The rear end of an electric actuator needs a closure over its encoder that also carries the feedback connector and keeps out hose water and brief immersion (IP67), with up to 0.2 bar of suction inside; 500 are needed a year. Measured from the flat rear face of the bearing block, which is 110 mm square with R6 corners, there is a spigot 95.9 mm across and 4 high, an 80 mm boss reaching 43 mm back with a 3 mm lead looped beside it, and an encoder ending at 64.5 mm; the face has four M6 holes, 15 deep, on an 88 mm square, and a 4 mm dowel standing 6 proud, 30 mm left of the axis and 48.5 below, seen from the front. The connector sits on top, 34 mm back and 25 mm right, with a 32 mm square flange, four M3 x 10 screws on 25 mm, 5.4 mm of flange under their heads, and a 20 mm port.

The cover needs a sealed joint, a flat top for the connector and room for leads, but carries little load. I saw it from 110 mm square 6061 bar and bore it on the lathe; a casting would need a pattern and still need machining at 500 a year.

- Bore 96 mm: it fits the spigot and leaves 8 mm round the boss for the 3 mm lead.
- Depth 66 mm clears the encoder by 1.5 mm. The 4 mm floor makes it 70 mm long.
- A face groove 1.5 mm deep squeezes a 2 mm O-ring by a quarter. The M6 screws lie outside it, so their holes need no seals.
- Screw heads sink into 11 mm counterbores, 12 deep; M6 x 70 screws then reach 12 mm into the block.
- The M3 holes are blind. About 1.7 mm of metal stays under the thinnest, so they don't leak.
- The dowel hole is 4.2 mm, an easy fit, since the cover aligns nothing that turns.

The part in FreeCAD (millimetres):

```python
"""Rear cover. z = 0 is the face that meets the block; Z points forward, Y up, and X to the right as seen from the front."""

import math

import FreeCAD as App
import Part
from FreeCAD import Vector

EDGE = 0.5  # lead-in chamfer
M3 = (3, 0.5)
M6 = (6, 1)
CLEARANCE = {M3: 3.4, M6: 6.6}
FRAME, CORNER_R = 110, 6
HEAD_L, HOUSING_L, BLOCK_L, COVER_L = 40, 304, 71, 70
X_HOUSING = -HEAD_L
X_BLOCK = X_HOUSING - HOUSING_L
X_COVER = X_BLOCK - BLOCK_L
BOLT_PITCH = 88
BOLTS = [(u * BOLT_PITCH / 2, v * BOLT_PITCH / 2) for u, v in ((1, 1), (-1, 1), (-1, -1), (1, -1))]
BORE = 96  # fits over the block's spigot
JOINT_RING, CORD = 101, 2  # the joint's O-ring: bore, cord
GROOVE_W, GROOVE_DEPTH = 2.7, 1.5
DOWEL_DEPTH = 8
DOWEL_AT = (-30, -48.5)
DOWEL_SLIP_D = 4.2
COVER_WALL, COVER_EDGE = 4, 1
COVER_SINK_D = 11
COVER_SINK = 12
CONNECTOR_OFFSET = 25
X_FEEDBACK = -449
FLANGE_PITCH = 25
FLANGE_SCREWS = [(u * FLANGE_PITCH / 2, v * FLANGE_PITCH / 2) for u, v in ((1, 1), (-1, 1), (-1, -1), (1, -1))]
FLANGE_TAP = 5.5
FLANGE_DRILL = 6.4
PORT_D = 20


def ring(outside, inside, z0, z1):
    outer = Part.makeCylinder(outside / 2, z1 - z0, Vector(0, 0, z0))
    return outer.cut(Part.makeCylinder(inside / 2, z1 - z0, Vector(0, 0, z0)))


def blind_hole(d, deep):
    """A drilled hole from z = 0 down, with the point of a 140 degree drill."""
    point = d / 2 * math.tan(math.radians(20))
    hole = Part.makeCylinder(d / 2, deep, Vector(0, 0, -deep))
    return hole.fuse(Part.makeCone(0, d / 2, point, Vector(0, 0, -deep - point)))


def tapped_hole(thread, deep, drilled):
    """A blind tapped hole from z = 0 down: countersink, thread, and the rest of the core hole."""
    d, pitch = thread
    sink = 0.05 * d
    hole = Part.makeCylinder(d / 2, deep, Vector(0, 0, -deep))
    hole = hole.fuse(Part.makeCone(d / 2, d / 2 + sink, sink, Vector(0, 0, -sink)))
    return hole.fuse(blind_hole(d - pitch, drilled)).removeSplitter()


def flange_holes(u, z):
    """Places for a connector's four screws in the top face."""
    turn = App.Rotation(Vector(1, 0, 0), -90)
    return [App.Placement(Vector(u + a, FRAME / 2, z + b), turn) for a, b in FLANGE_SCREWS]


def joint_groove(z0, z1):
    """The face groove of a joint's O-ring."""
    return ring(JOINT_RING + CORD + GROOVE_W, JOINT_RING + CORD - GROOVE_W, z0, z1)


floor, port = COVER_WALL - COVER_L, X_FEEDBACK - X_COVER

cover = Part.makeBox(FRAME, FRAME, COVER_L, Vector(-FRAME / 2, -FRAME / 2, -COVER_L))
cover = cover.makeFillet(CORNER_R, [e for e in cover.Edges if abs(e.CenterOfMass.z + COVER_L / 2) < 0.01])
cover = cover.makeChamfer(COVER_EDGE, [e for e in cover.Edges if abs(e.CenterOfMass.z + COVER_L) < 0.01])

cuts = [
    Part.makeCylinder(BORE / 2, -floor, Vector(0, 0, floor)),
    Part.makeCone(BORE / 2, BORE / 2 + EDGE, EDGE, Vector(0, 0, -EDGE)),
    joint_groove(-GROOVE_DEPTH, 0),
]
for u, v in BOLTS:
    cuts.append(Part.makeCylinder(CLEARANCE[M6] / 2, COVER_L, Vector(u, v, -COVER_L)))
    cuts.append(Part.makeCylinder(COVER_SINK_D / 2, COVER_SINK, Vector(u, v, -COVER_L)))
cuts.append(Part.makeCylinder(PORT_D / 2, FRAME / 2, Vector(CONNECTOR_OFFSET, 0, port), Vector(0, 1, 0)))
screw_hole = tapped_hole(M3, FLANGE_TAP, FLANGE_DRILL)
for place in flange_holes(CONNECTOR_OFFSET, port):
    cuts.append(screw_hole.transformed(place.toMatrix()))
cuts.append(blind_hole(DOWEL_SLIP_D, DOWEL_DEPTH).translated(Vector(*DOWEL_AT, 0)))

for tool in cuts:
    cover = cover.cut(tool)

result = cover.removeSplitter()
Part.show(result)
```
